The outer half of a drone arm's fold joint: it carries the arm's tube and swings 90° down. From x = 0 where the joint's end faces meet on the arm's axis (the inner half's is a ring of 29.4 to 36.6 mm), with x outward, a 6 mm pin in 8 mm bushes crosses at x = -22, z = -10.5 mm, in a slot 19.2 mm wide that also holds a 2 mm friction washer, squeezed to 1.6 mm, on each side. A hand-turned locking sleeve with an M36 x 2 thread engages between x = 5 and 17; the arm's tube, 30 mm outside, starts at x = 3.5 and is cross-bolted with M4 at x = 56; a cable plug of 16 x 8 mm must pass through. The rotor lifts with 80 N at x = 275 mm, spray wets the joint, and 4,000 are needed a year.

Lift makes 80 × 0.297 = 24 N m about the pin. As the pin lies low, this presses the upper part of the end faces together with about 0.9 kN, and the eye is pulled as hard.

Nearly every surface is round about the arm's axis, so I turn it from 6061-T6 bar and mill the eye and the off-centre wire way. The eye is 16 mm wide with 2.5 mm round the bush: 0.9 kN / 80 mm² = 11 MPa.

The tube glues into a 30.3 mm bore, 66.5 mm deep, with the bolt as a second hold. Outside that bore the shank is 33 mm, so the wall is 1.35 mm; at the thread's relief, bending gives about 21 MPa even without the tube's help.

The wire way is 18 mm, just over the plug's diagonal, and sits 5.2 mm above the axis to miss the eye. Tumbling rounds its edges, and anodising protects the thread.

The model, in CadQuery:

```python
"""Hinge tongue."""

import cadquery as cq

LEAD = 0.5  # lead-in chamfer
TUBE_D, TUBE_SEAT = 30, 30.3  # room for the tolerance of drawn tube, and for the glue
ARM_TUBE_RS = (273.5, 508)
ARM_BOLT_R = 326
FOLD_R = 248
FOLD_DROP = 10.5
JOINT_R = 270  # the end faces meet here
LOCK_D = 36
LOCK_XS = (5, 17)
LOCK_RELIEF = 3
EYE_W = 16
EYE_R = 6.5
BUSH_D = 8
TONGUE_D, TONGUE_END_R = 33, 340
WIREWAY_D, WIREWAY_Z = 18, 5.2  # an XT60 plug passes

CROSS_HOLE_D = 4.2
PIN_X = FOLD_R - JOINT_R
TONGUE_L, TONGUE_WEB = TONGUE_END_R - JOINT_R, ARM_TUBE_RS[0] - JOINT_R

thread, shank, land = LOCK_D / 2, TONGUE_D / 2, LOCK_XS[0] - LOCK_RELIEF
blank_x = PIN_X - 2 * EYE_R

blank = (
    cq.Workplane("XZ")
    .polyline([
        (blank_x, 0), (blank_x, thread), (land, thread), (land, shank),
        (LOCK_XS[0], shank), (LOCK_XS[0], thread), (LOCK_XS[1] - 1.5, thread),  # M36 x 2
        (LOCK_XS[1], shank), (TONGUE_L - 0.3, shank), (TONGUE_L, shank - 0.3),
        (TONGUE_L, TUBE_SEAT / 2 + LEAD), (TONGUE_L - LEAD, TUBE_SEAT / 2),
        (TONGUE_WEB, TUBE_SEAT / 2), (TONGUE_WEB, 0),
    ])
    .close()
    .revolve(360, (0, 0), (1, 0))
)

# the eye, left standing on the turned blank
eye = (
    cq.Workplane("XZ")
    .moveTo(1, -FOLD_DROP - EYE_R)
    .lineTo(PIN_X, -FOLD_DROP - EYE_R)
    .threePointArc((PIN_X - EYE_R, -FOLD_DROP), (PIN_X, -FOLD_DROP + EYE_R))
    .lineTo(1, -FOLD_DROP + EYE_R)
    .close()
    .moveTo(PIN_X, -FOLD_DROP)
    .circle(BUSH_D / 2)
    .extrude(EYE_W / 2, both=True)
)
waste = (
    cq.Workplane("XY", origin=(blank_x - 1, 0, 0))
    .box(1 - blank_x, LOCK_D + 2, LOCK_D + 2, centered=(False, True, True))
    .cut(eye)
)

wireway = (
    cq.Workplane("YZ", origin=(-1, 0, WIREWAY_Z))
    .circle(WIREWAY_D / 2)
    .extrude(TONGUE_WEB + 2)
)
cross_hole = (
    cq.Workplane("XZ")
    .center(ARM_BOLT_R - JOINT_R, 0)
    .circle(CROSS_HOLE_D / 2)
    .extrude(TUBE_D, both=True)
)

result = blank.cut(waste).cut(wireway).cut(cross_hole)
```
